Rear shell of a toy robot's torso, with the battery bay and the speaker. 100,000 a year; drops from 850 mm.

Datum: floor under the wheel axle, y rearward, z up, mm. Positions are (x, z).
- Front shell: meets it at y 56, from z 70 to the neck at 204. Its 5.5 mm screw posts end at y 41.8 (±28, 87), y 52.8 (±29, 143) and y 54 (±44.7, 204).
- Shoulder tongues: z 197 to 212, inward to x ±38, 2 thick behind the seam, with flanges to y 71.
- Neck: 20 wide, to y 65.
- Cell: 43.5 × 32 × 9.6, taken out for every charge. Snap-in socket beside it, body 5 × 10.4.
- Door: lies on y 75, x ±32.5, z 98 to 147.5. Hooks at x ±14, 6.4 wide, reach in to y 71.7 and down to z 96.2. M3 screw at (0, 141.5) with a 6 mm clip behind the door.
- Speaker: 28 across, 5 deep, facing rearward.

Most of this shell is decided by what opens often and what only opens once. ABS with 1.8 mm walls, moulded and drawn rearward, gives a tough skin with every boss along the pull.

The bay is 60 × 37 mm and 13.6 mm deep. That leaves 4 mm behind the cell for a foam pad, and room beside it for plug and socket. One rib keeps the cell off the socket, and another holds it up from below. The core forms the pockets for the door's hooks.

The door's screw turns at every charge, and a thread in ABS would wear out. It runs in a brass insert 4 mm long, sunk by 0.8 mm to clear the clip.

Four wells reach forward over the front shell's posts by 0.8 mm and so centre the shells. The two upper screws clamp the shoulder tongues, which lie in sockets of 1.3 mm ribs with 0.1 mm play.

The speaker sits at z 180 in a raised pack that reaches y 85, behind five slots 2.2 mm high.

The part in CadQuery (millimetres):

```python
"""Torso back."""

import math
import cadquery as cq

WALL = 1.8
DRAFT, PIN_DRAFT = 1.2, 0.6
PLAY = 0.15  # between mouldings that are fixed to each other
SCREW = dict(clear=2.9, boss=5.5, well=5.6)
WELL_FLOOR = 1.6
SPIGOT = 0.8  # each boss enters its well by this
LEAD_IN = 0.4  # chamfer of sockets, pockets and bores
SEAT_Z = 70
SEAM_Y, COLLAR_Z, SHOULDER_X = 56, 204, 52.6
HIP_TIERS = [[(0, SEAT_Z), (35.5, SEAT_Z), (37, 100), (0, 100)], [(0, 79), (40, 79), (41, 104), (0, 104)], [(0, 92), (43, 92), (45, 118), (35, 151), (0, 151)]]
HIP_DEPTHS = [73.5, 74.5, 75]
CHEST_ROWS = [(146, 0, 28, 20), (154, 0, 32.5, 25), (164, 0, 38, 29.5), (178, 0, 43, 33), (194, 0, 46, 35), (210, 0, 46, 35)]
CHEST_BACK = 0.72  # of the front's depth
YOKE_FRONT = [(0, 160), (36, 160), (50, 169), (SHOULDER_X, 178), (SHOULDER_X, 202.8), (0, 202.8)]
YOKE_Y = 31.5
NECK_BLOCKS = [([(40, 190), (SHOULDER_X - 0.2, 190), (SHOULDER_X - 0.2, 213), (49, 219), (43, 219), (40, 215)], 36), ([(32, 190), (45, 190), (45, 220), (42, 224), (36, 224), (32, 218)], 44)]
BACKPACK_FRONT, BACKPACK_Y = [(0, 158), (17, 158), (24, 168), (24, 199), (0, 199)], 85
TORSO_SCREWS, TORSO_JOINTS = [(28, 87), (29, 143)], (15, 4)  # and how far ahead of the seam each is joined
TONGUE_SCREW, TONGUE_Z, TONGUE_X, TONGUE_T = (44.7, 204), (197, 212), 38, 2
FLANGE_DEEP = 15
TONGUE_PLAY, SOCKET_RIB = 0.1, 1.3  # the tongue lies in a socket of ribs in the torso
BAY_X, BAY_Z, BAY_DEEP, DOOR_SCREW_Z, DOOR_HOOK_X = 30, (98, 135), 13.6, 141.5, 14
CELL_SIZE = (43.5, 9.6, 32)
CELL_X = -7.9
CELL_PLAY = 0.35
PLUG_X = 22.7
PLUG_SIZE = (5, 10.4, 6.8)
CLIP_D = 6
INSERT_D = 4
INSERT_LONG = 4
INSERT_SUNK = 0.8
SPEAKER_D = 28
SPEAKER_Z = 180
NECK_X = 10
NECK_Y = 9


def tan(angle):
    return math.tan(math.radians(angle))


DOOR_Y = HIP_DEPTHS[2]
BAY_FLOOR, BAY_MID = DOOR_Y - BAY_DEEP, BAY_Z[1] - CELL_PLAY - CELL_SIZE[2] / 2


def spot(axis, at, along):
    return cq.Vector(*{"X": (along, *at), "Y": (at[0], along, at[1]), "Z": (*at, along)}[axis])


def level(height):
    """The y of a height over the parting plane."""
    return SEAM_Y + height


def whole(outline):
    """A symmetric outline from its left half."""
    return [*outline, *((-u, v) for u, v in reversed(outline) if u)]


def pairs(places):
    return [(way * u, v) for u, v in places for way in (1, -1)]


def flipped(outline):
    return [(-u, v) for u, v in outline]


def square(u0, u1, v0, v1):
    return [(u0, v0), (u1, v0), (u1, v1), (u0, v1)]


def normals(outline):
    """The outward normal of the edge that leaves each corner."""
    edges = list(zip(outline, [*outline[1:], outline[0]]))
    way = math.copysign(1, sum(a[0] * b[1] - a[1] * b[0] for a, b in edges))
    return [(way * (b[1] - a[1]) / math.dist(a, b), way * (a[0] - b[0]) / math.dist(a, b)) for a, b in edges]


def grown(outline, by):
    out = normals(outline)
    mitres = [(a[0] + b[0], a[1] + b[1], 1 + a[0] * b[0] + a[1] * b[1]) for a, b in zip([out[-1], *out], out)]
    return [(u + by * du / k, v + by * dv / k) for (u, v), (du, dv, k) in zip(outline, mitres)]


def pad(outline, start, end, draft=DRAFT):
    """An outline extruded along y; it narrows by the draft, or widens if that is negative."""
    near = [spot("Y", p, start) for p in outline]
    far = [spot("Y", p, end) for p in grown(outline, -abs(end - start) * tan(draft))]
    rings = [near, far, *([near[k - 1], near[k], far[k], far[k - 1]] for k in range(len(near)))]
    faces = [cq.Face.makeFromWires(cq.Wire.makePolygon(ring, close=True)) for ring in rings]
    return cq.Solid.makeSolid(cq.Shell.makeShell(faces)).fix()


def post(at, d, start, end, draft=0.0):
    """A round boss or hole along y, d across at its start."""
    base, way, long = spot("Y", at, start), cq.Vector(0, end - start, 0), abs(end - start)
    if draft:
        return cq.Solid.makeCone(d / 2, d / 2 - long * tan(draft), long, base, way)
    return cq.Solid.makeCylinder(d / 2, long, base, way)


def block(x0, x1, y0, y1, z0, z1):
    return cq.Solid.makeBox(x1 - x0, y1 - y0, z1 - z0, cq.Vector(x0, y0, z0))


def group(solids):
    return cq.Workplane().newObject(solids)


def joined(solids):
    first, *rest = solids
    return first.fuse(*rest)


def faceted(wall, front=(), side=(), plan=(), twin=False):
    """The convex body within three outlines, drafted from its parting plane. With wall: the room inside it."""
    faces = []
    for axis, outline in (("Y", front), ("X", side), ("Z", plan)):
        outline = whole(outline) if twin and axis != "X" and outline else outline
        faces += [(spot(axis, p, 0), spot(axis, n, 0)) for p, n in zip(outline, normals(outline) if outline else ())]
    solid = cq.Solid.makeBox(600, 600, 600, cq.Vector(-300, -300, -200))
    for origin, normal in faces:
        if abs(normal.y) < 0.01:
            origin, normal = cq.Vector(origin.x, SEAM_Y, origin.z), (normal + cq.Vector(0, tan(DRAFT), 0)).normalized()
        solid = trimmed(solid, origin - normal * wall, normal)
    return trimmed(solid, cq.Vector(0, level(-1 if wall else 0), 0), cq.Vector(0, -1, 0))


def trimmed(solid, origin, normal):
    """The solid without what lies beyond a plane."""
    if max((v.Center() - origin).dot(normal) for v in solid.Vertices()) < 1e-4:
        return solid
    beyond = cq.Workplane(cq.Plane(origin, normal=normal)).box(2000, 2000, 2000, centered=(True, True, False))
    return solid.cut(beyond.val()).Solids()[0]


def lofted(rows, wall, full=2.0):
    """Half of a smooth body through rows (height, middle, half width, depth from the parting plane). With wall: the room inside it."""
    first, last, sections = rows[0][0], rows[-1][0], []
    for place, middle, wide, deep in rows:
        end = 1 - 2 * (place - first) / (last - first)
        wide, deep, past = wide - wall, deep - wall, 0.6 * wall

        def corner(out, high):
            lean = end * (wall + tan(DRAFT) * high * (abs(end) == 1))
            return cq.Vector(middle + out, level(high), place + lean)

        turns = [math.radians(a) for a in (0, 20, 45, 70, 90, 110, 135, 160, 180)]
        radii = [(abs(math.cos(t)) ** full + abs(math.sin(t)) ** full) ** (-1 / full) for t in turns]
        points = [corner(r * math.cos(t) * (wide - 2 * tan(DRAFT) * deep * r * math.sin(t)), (deep + past) * r * math.sin(t) - past) for t, r in zip(turns, radii)]
        ways = [(corner(-2 * tan(DRAFT), 1) - corner(0, 0)) * deep, (corner(0, 0) - corner(2 * tan(DRAFT), 1)) * deep]
        curve = cq.Edge.makeSpline(points, tangents=ways, parameters=turns, scale=False)
        sections.append(cq.Wire.assembleEdges([curve, cq.Edge.makeLine(points[-1], points[0])]))
    return cq.Solid.makeLoft(sections)


def lead_in(at, d, mouth, size=LEAD_IN):
    """The chamfer of a hole that runs from its mouth along y."""
    return post(at, d + 2 * size + 0.2, mouth - 0.1, mouth + size + 0.1, 45)


def column(at, d, start, within, draft=PIN_DRAFT):
    """A drafted post from a height over the parting plane to the shell's wall."""
    room = within.fuse(post(at, d + 2, level(start - 1), level(1))) if start < 0 else within
    return post(at, d, level(start), level(60), -draft).intersect(room)


def sleeve(at, within, start=0.0):
    """The outside of a screw's well."""
    return column(at, SCREW["well"] + 2.6, start, within, DRAFT if start < 0 else PIN_DRAFT)


def well(at, start=0.0, spigot=SPIGOT):
    """The holes of a screw's well: for the head, the shank and the other shell's boss."""
    holes = [post(at, SCREW["well"], level(start + spigot + WELL_FLOOR), level(62), -0.6), post(at, SCREW["clear"], level(start - 1), level(start + 4))]
    if spigot:
        holes += [post(at, SCREW["boss"] + PLAY, level(start - 1), level(start + spigot)), lead_in(at, SCREW["boss"] + PLAY, level(start))]
    return group(holes)


def torso_bodies(wall):
    deep = lambda y: level(SEAM_Y - y)
    bodies = []
    for front, far in zip(HIP_TIERS, HIP_DEPTHS):
        bodies.append(faceted(wall, front=front, plan=[(0, 40), (60, 40), (60, far), (0, far)], twin=True))
    chest = lofted([(z, middle, wide, depth * CHEST_BACK) for z, middle, wide, depth in CHEST_ROWS], wall, 2.15)
    bodies.append(trimmed(chest, cq.Vector(0, SEAM_Y, COLLAR_Z - wall), cq.Vector(0, tan(2), 1)))
    bodies.append(faceted(wall, front=[(0, 135), (32, 135), (32, 168), (0, 168)], plan=[(0, deep(39.5)), (22, deep(39.5)), (40, deep(54)), (40, deep(70)), (0, deep(70))], twin=True))
    bodies.append(faceted(wall, front=YOKE_FRONT, side=[(deep(70), 150), (deep(52), 150), (deep(YOKE_Y + 3), 174), (deep(YOKE_Y + 3), 210), (deep(70), 210)], twin=True))
    for front, y in NECK_BLOCKS:
        top = max(z for _, z in front)
        side = [(deep(70), 180), (deep(y), 180), (deep(y), top - 8), (deep(y + 8), top + 3), (deep(70), top + 3)]
        bodies += [faceted(wall, front=outline, side=side) for outline in (front, flipped(front))]
    bodies.append(faceted(wall, front=BACKPACK_FRONT, plan=[(0, 40), (40, 40), (40, BACKPACK_Y - 20), (19, BACKPACK_Y), (0, BACKPACK_Y)], twin=True))
    return bodies


def torso_notches():
    """Openings at the seam for the neck and the armour's tongues."""
    neck = pad(square(-NECK_X - PLAY, NECK_X + PLAY, COLLAR_Z - 5, COLLAR_Z + 3), level(0), level(NECK_Y + PLAY))
    return group([neck, *(pad(square(way * 49.6, way * 56, TONGUE_Z[0] - TONGUE_PLAY, TONGUE_Z[1] + TONGUE_PLAY), SEAM_Y, level(FLANGE_DEEP + PLAY), PIN_DRAFT) for way in (1, -1))])


def tongue_sockets(within):
    """Ribs over, under and behind each tongue, and a web that ties its screw's boss to them."""
    low, high, end, x, rib = TONGUE_Z[0] - TONGUE_PLAY, TONGUE_Z[1] + TONGUE_PLAY, TONGUE_X - TONGUE_PLAY, TONGUE_SCREW[0], SOCKET_RIB
    channel = [(SHOULDER_X, low), (end, low), (end, high), (SHOULDER_X, high), (SHOULDER_X, high + rib), (end - rib, high + rib), (end - rib, low - rib), (SHOULDER_X, low - rib)]
    ribs = [(channel, 0), (square(x - rib / 2, x + rib / 2, low - 0.5, high + 0.5), TONGUE_T + 0.3)]
    bore = lambda way: post((way * x, TONGUE_SCREW[1]), SCREW["boss"] - 1, level(0), level(40))
    return group([pad(side, level(start), level(30), -PIN_DRAFT).intersect(within).cut(bore(way)) for outline, start in ribs for way, side in ((1, outline), (-1, flipped(outline)))])


def torso_screws():
    return [(at, joint) for place, joint in zip(TORSO_SCREWS, TORSO_JOINTS) for at in pairs([place])]


def hook_pockets():
    return group([pad(square(x - 3.6, x + 3.6, BAY_Z[0] - 3, BAY_Z[0] + 1), DOOR_Y - WALL, DOOR_Y - BAY_DEEP - 2, -DRAFT) for x in (DOOR_HOOK_X, -DOOR_HOOK_X)])


def socket_hole():
    wide, long = (size / 2 + 0.05 for size in PLUG_SIZE[:2])
    return block(PLUG_X - wide, PLUG_X + wide, BAY_FLOOR - 2, BAY_FLOOR, sum(BAY_Z) / 2 - long, sum(BAY_Z) / 2 + long)


skin, room, within = (joined(torso_bodies(wall)) for wall in (0, WALL, WALL / 2))
bay = square(-BAY_X, BAY_X, *BAY_Z)

torso = cq.Workplane(obj=skin).clean().cut(room)
torso = torso.union(tongue_sockets(within))
for at, start, spigot in [*((at, -joint, SPIGOT) for at, joint in torso_screws()), *((at, TONGUE_T, 0) for at in pairs([TONGUE_SCREW]))]:
    torso = torso.union(sleeve(at, within, start)).cut(well(at, start, spigot))

torso = torso.union(pad(grown(bay, 1.6), BAY_FLOOR - 1.6, DOOR_Y - 1, -DRAFT))  # the cell's bay
seat, screw = DOOR_Y - INSERT_SUNK, (0, DOOR_SCREW_Z)
torso = torso.union(post(screw, 2 * INSERT_D, seat - INSERT_LONG - 3, DOOR_Y - 1, -DRAFT))  # the door is opened for every charge, so its screw runs in a brass insert
torso = torso.cut(group([post(screw, INSERT_D - 0.04, seat, seat - INSERT_LONG - 1.5), post(screw, CLIP_D + 0.6, seat, DOOR_Y + 1)]))
torso = torso.cut(pad(bay, BAY_FLOOR, DOOR_Y + 1, -DRAFT))

side, low = CELL_X + CELL_SIZE[0] / 2 + CELL_PLAY, BAY_MID - CELL_SIZE[2] / 2 - CELL_PLAY
for rib in (square(side, side + 1.3, BAY_MID - 7, BAY_MID + 7), square(-8, 8, low - 1.3, low)):  # locate the cell
    torso = torso.union(pad(rib, BAY_FLOOR, BAY_FLOOR + 8))
torso = torso.cut(hook_pockets()).cut(socket_hole())

inside = BACKPACK_Y - WALL
torso = torso.union(post((0, SPEAKER_Z), SPEAKER_D + 3, inside - 3, inside + 1, -DRAFT))  # the speaker's seat
torso = torso.cut(group([post((0, SPEAKER_Z), SPEAKER_D + 0.2, inside - 4, inside - 1), post((0, SPEAKER_Z), SPEAKER_D - 4, inside - 2, inside)]))
for k in range(-2, 3):  # grille
    long = math.sqrt(11**2 - (4.2 * k) ** 2)
    torso = torso.cut(block(-long, long, inside - 1, BACKPACK_Y + 1, SPEAKER_Z + 4.2 * k - 1.1, SPEAKER_Z + 4.2 * k + 1.1))
torso = torso.cut(torso_notches())

result = torso
```
